Side wall of a carton taping head, 72 mm from its twin. Positions are (y,z) in mm; carton tops run at z=43.

Bars of 8 to 10 mm, tapped M4, butt square on its inside at (0,172), (35,172), (249,172), (8,86), (303,102), (349,55), (361,77), (192,78), (192,147.5) and (108,121). Each brings up to 100 N.

Outside sit a guide block (M6 at (-7,58), 4 mm pin at (36,56)), a bracket (M4 at (-19.7,129.1), 3 mm pin at (-24.9,117.3)) and M4 cable studs at (92,121), (200,124.5) and (250,124.5). A grommet needs 14 mm at (3,136), a screwdriver 8 mm at (-27.3,74.1).

Hands must reach an oil pad near (153,92), a clevis near (228,77) and the tape near (319,76).

Stay within y -65 to 390, z 44 to 200, and 0.8 kg. Dry, dusty; 400 a year.

The plate is mostly a pattern of holes with modest forces, so it is laser-cut from 2.5 mm DC01, then drilled, deburred and zinc plated. A casting would need a pattern and still need the holes machined.

Every bar gets a 90 degree countersink, 9 mm wide, over a 5.5 mm hole. The cone centres the bar as the screw is tightened, and the 2.5 mm sheet just takes the screw head's depth. The bracket pin and cable studs are pressed in, so their holes are drilled to size.

Three windows with 8 mm corners give the access: 53 by 64, 86 by 56 and 42 by 32 mm. A 24 mm web stays between the first two, because the bar at (192,78) is screwed there. About 33,000 mm² of sheet remains, which is 0.65 kg. The lower edge stops at z = 45, 2 mm above the cartons. Three spare holes of 6 to 8 mm are left for other fittings.

The part in build123d (millimetres):

```python
"""Right plate, drawn flat: X is the brief's y and Y is its z. The inside lies on Z = 0 and the outside, with the countersinks, on Z = 2.5."""

import math
from build123d import *

SIDES = (-1, 1)


def step(point, length, angle):
    """The point that lies length from point, angle degrees above +y."""
    return point[0] + length * math.cos(math.radians(angle)), point[1] + length * math.sin(math.radians(angle))


def bearing(start, end):
    return math.degrees(math.atan2(end[1] - start[1], end[0] - start[0]))


def seen_from(origin, point, angle=0):
    """point in a frame that stands at origin and is turned by angle."""
    return step((0, 0), math.dist(origin, point), bearing(origin, point) - angle)


def within(origin, angle, point):
    """The reverse of seen_from."""
    return step(step(origin, point[0], angle), point[1], angle + 90)


M4 = 4
M4_CLEAR = 4.5
SINK_D, SINK_HOLE = 9, 5.5  # countersink for ISO 10642 M4; the wide hole leaves a land in thin plate
M6_CLEAR, M8_CLEAR = 6.6, 8.5
CUT_PLAY = 0.3  # round a part in a laser-cut hole
LUG_DEPTH = 11
LUG_PITCH = 12
LUG_PAIR = [(LUG_DEPTH, side * LUG_PITCH / 2) for side in SIDES]  # depth from the web's back, and place along the web
PLATE_T = 2.5
PLATE_LOW, PLATE_TOP = 45, 188
SPACER_Z = 172
SPACERS = [(y, SPACER_Z) for y in (0, 35, 249)]
EXIT_PIVOT = (8, 86)
ENTRY_PIVOT = (303, 102)
POST_BAR = (192, 147.5)
CYLINDER_PIVOT = (170, 281)
STOP_PIN = (POST_BAR[0], 78)  # stops the knife, opens its guard and holds the post's foot
FRAME_ANCHOR = (108, 121)  # far hooks of the outer springs
EARTH_SCREW = (-26, 112)  # for the host's bonding strap
EARTH_D = 2.5
SPARE_HOLES = [((-38, 94), 7), ((-12, 149), 6), ((118, 106), 8)]  # for other hosts' fittings
LEFT_SPARE_HOLE = ((-7, 130), 4.5)
PLATE_NOSE = [(-10, PLATE_TOP, 8), (-33, 112, 6), (-60, 112, 7), (-49, 93, 15), (-31, 68, 5), (-31, PLATE_LOW, 2)]
PLATE_TAIL = [(118, PLATE_LOW, 10), (130, 52, 10), (326, 52, 10), (338, PLATE_LOW, 10), (364, PLATE_LOW, 12), (378, 88, 14), (296, 120, 20),
              (282, PLATE_TOP, 4), (240, PLATE_TOP, 6), (229, 165, 6)]  # the entry end and the overall length
WINDOWS, WINDOW_R = [((153.5, 92), 53, 64), ((247, 88), 86, 56), ((319, 76), 42, 32)], 8  # to oil the pad, reach the clevis and thread the tape
RIGHT_TOP = [(187, 164, 7), (183, 145, 4), (100, 145, 25), (37, PLATE_TOP, 8)]
LEFT_TOP = [(217, 165, 5), (213, 230, 40), (178, 289.5, 8), (160, 289.5, 7), (172, 226, 60), (184, 171, 6), (121, 171, 8), (106, 156, 2)]
CATCH_ROOT, CATCH_END, CATCH_LOW, CATCH_SLOT = 48, 97, 160, 4  # finger of the left plate that locates the head in its host
CATCH_START, CATCH_LEG, CATCH_ANGLE = 57, 12.5, 25
BRUSH_BOLT = (-7, 58)
BLOCK_DOWEL = (36, 56)
DOWEL_HOLE = 4.3
CLUTCH_AXLE = (361, 77)
IDLER_AXLE = (349, 55)
FRICTION_D = 16
PRESSER_FLAT = 6.5
KNIFE_SLOPE, BRIDGE_AT = 20.5, 126  # line of the middle spring, from the exit pivot
BRIDGE_T = 2.5
BRIDGE_ACCESS = 11
BRIDGE = within(EXIT_PIVOT, KNIFE_SLOPE, (BRIDGE_AT, -BRIDGE_T / 2))  # middle of its underside
BRIDGE_SCREWS = [within(BRIDGE, KNIFE_SLOPE, (v, depth)) for depth, v in LUG_PAIR]
BRUSH_FOOT, BRUSH_TILT = (-40.7, 55.4), 20
BRUSH_SCREW = (19, 13)
BRUSH_ACCESS = 8
PLUG = (-40.3, 143)
BRACKET_TILT = 31
BRACKET_SCREW = (10.5, -22.5)
BRACKET_PIN = (0, -30)
BRACKET_PIN_D = 3
LEAD_Z = 134  # forward above the windows
COUPLING_D = 10
GROMMET = (3, 136)
GROMMET_HOLE = 14
CLIP_D = 3
CLIP_LEG = 8
CLIPS = [((250, LEAD_Z), CLIP_D), ((200, LEAD_Z), CLIP_D), ((92, LEAD_Z), COUPLING_D)]  # place and bore; each stud lies below


def rounded(corners):
    """A polygon of (u, v, radius)."""
    with BuildSketch() as sketch:
        Polygon(*[corner[:2] for corner in corners], align=None)
        for u, v, radius in corners:
            if radius:
                fillet(sketch.vertices().sort_by_distance((u, v, 0))[0], radius)
    return sketch.sketch


def lever(circles, origin=(0, 0)):
    """The outline that runs anticlockwise round (centre, radius) circles; a negative radius is a hollow in the edge."""
    circles = [(seen_from(origin, centre), radius) for centre, radius in circles]
    pairs = list(zip(circles, circles[1:] + circles[:1]))
    normals = [bearing(a, b) - math.degrees(math.acos((r - s) / math.dist(a, b))) for (a, r), (b, s) in pairs]
    with BuildSketch() as sketch:
        with BuildLine():
            for k, ((a, r), (b, s)) in enumerate(pairs):
                way = math.copysign(1, r)
                middle = normals[k - 1] + way * (way * (normals[k] - normals[k - 1]) % 360) / 2
                ThreePointArc(step(a, r, normals[k - 1]), step(a, r, middle), step(a, r, normals[k]))
                Line(step(a, r, normals[k]), step(b, s, normals[k]))
        make_face()
    return sketch.sketch


def bent(middle, t):
    """The section of a sheet whose middle follows these points, bent to an inside radius of one thickness."""
    ways = [bearing(a, b) for a, b in zip(middle, middle[1:])]
    left, right = [], []
    for point, before, after in zip(middle, ways[:1] + ways, ways + ways[-1:]):
        turn = (after - before + 180) % 360 - 180
        reach = t / 2 / math.cos(math.radians(turn / 2))
        inside, outside = (t, 2 * t) if turn else (0, 0)
        left.append((*step(point, reach, before + turn / 2 + 90), inside if turn > 0 else outside))
        right.append((*step(point, reach, before + turn / 2 - 90), outside if turn > 0 else inside))
    return rounded(right + left[::-1])


def from_outside(points, side, t, origin=(0, 0)):
    """Places on the outer face of a left or right plate."""
    return [Location((*seen_from(origin, p), t if side > 0 else 0), (0 if side > 0 else 180, 0, 0)) for p in points]


def frame_screws(side):
    return [*SPACERS, EXIT_PIVOT, ENTRY_PIVOT, IDLER_AXLE, STOP_PIN, POST_BAR] + ([CLUTCH_AXLE] if side > 0 else [])


def stud_holes():
    """For the self-clinching studs that hold the cable clips on the right plate."""
    return [step(place, d / 2 + CLIP_LEG, -90) for place, d in CLIPS]


def d_shape(play=0):
    """The section of the presser sleeve."""
    with BuildSketch() as section:
        Circle((FRICTION_D + play) / 2)
        with Locations((PRESSER_FLAT + play / 2, 0)):
            Rectangle(FRICTION_D, FRICTION_D, align=(Align.MIN, Align.CENTER), mode=Mode.SUBTRACT)
    return section.sketch


def catch_line():
    """The middle of the catch's section, along y and across."""
    start = (CATCH_START, PLATE_T / 2)
    crest = step(start, CATCH_LEG, CATCH_ANGLE)
    return [(CATCH_ROOT, PLATE_T / 2), start, crest, step(crest, CATCH_LEG, -CATCH_ANGLE), (CATCH_END, PLATE_T / 2)]


def plate_blank(side, catch_end=CATCH_ROOT):
    slot = CATCH_LOW - CATCH_SLOT
    catch = [(CATCH_ROOT - CATCH_SLOT, slot, 1.9), (CATCH_ROOT - CATCH_SLOT, CATCH_LOW, 1.9), (catch_end, CATCH_LOW, 0), (catch_end, PLATE_TOP, 0)]
    with BuildSketch() as blank:
        add(rounded(PLATE_NOSE + PLATE_TAIL + (RIGHT_TOP if side > 0 else LEFT_TOP + catch)))
        holes = [*SPARE_HOLES, (BRUSH_BOLT, M6_CLEAR), (BLOCK_DOWEL, DOWEL_HOLE), (within(BRUSH_FOOT, BRUSH_TILT, BRUSH_SCREW), BRUSH_ACCESS)]
        holes += [(within(PLUG, BRACKET_TILT, BRACKET_SCREW), M4_CLEAR), (GROMMET, GROMMET_HOLE)] if side > 0 else [(CYLINDER_PIVOT, M8_CLEAR), LEFT_SPARE_HOLE]
        for centre, d in holes:
            with Locations(centre):
                Circle(d / 2, mode=Mode.SUBTRACT)
        for centre, length, height in WINDOWS:
            with Locations(centre):
                RectangleRounded(length, height, WINDOW_R, mode=Mode.SUBTRACT)
        if side < 0:
            with Locations(Location(CLUTCH_AXLE)):
                add(d_shape(CUT_PLAY), mode=Mode.SUBTRACT)
            add(lever([(screw, BRIDGE_ACCESS / 2) for screw in BRIDGE_SCREWS]), mode=Mode.SUBTRACT)
    return blank.sketch


side = 1

with BuildPart() as plate:
    extrude(plate_blank(side), amount=PLATE_T)
    if side < 0:
        extrude(Plane.XZ.offset(-PLATE_TOP) * bent(catch_line(), PLATE_T), amount=PLATE_TOP - CATCH_LOW)
    with Locations(*from_outside([*frame_screws(side), FRAME_ANCHOR], side, PLATE_T)):
        CounterSinkHole(SINK_HOLE / 2, SINK_D / 2, counter_sink_angle=90)
    if side > 0:
        with Locations(*stud_holes()):
            Hole(M4 / 2)
    with Locations(within(PLUG, BRACKET_TILT, BRACKET_PIN) if side > 0 else EARTH_SCREW):
        Hole((BRACKET_PIN_D if side > 0 else EARTH_D) / 2)

result = plate.part
```
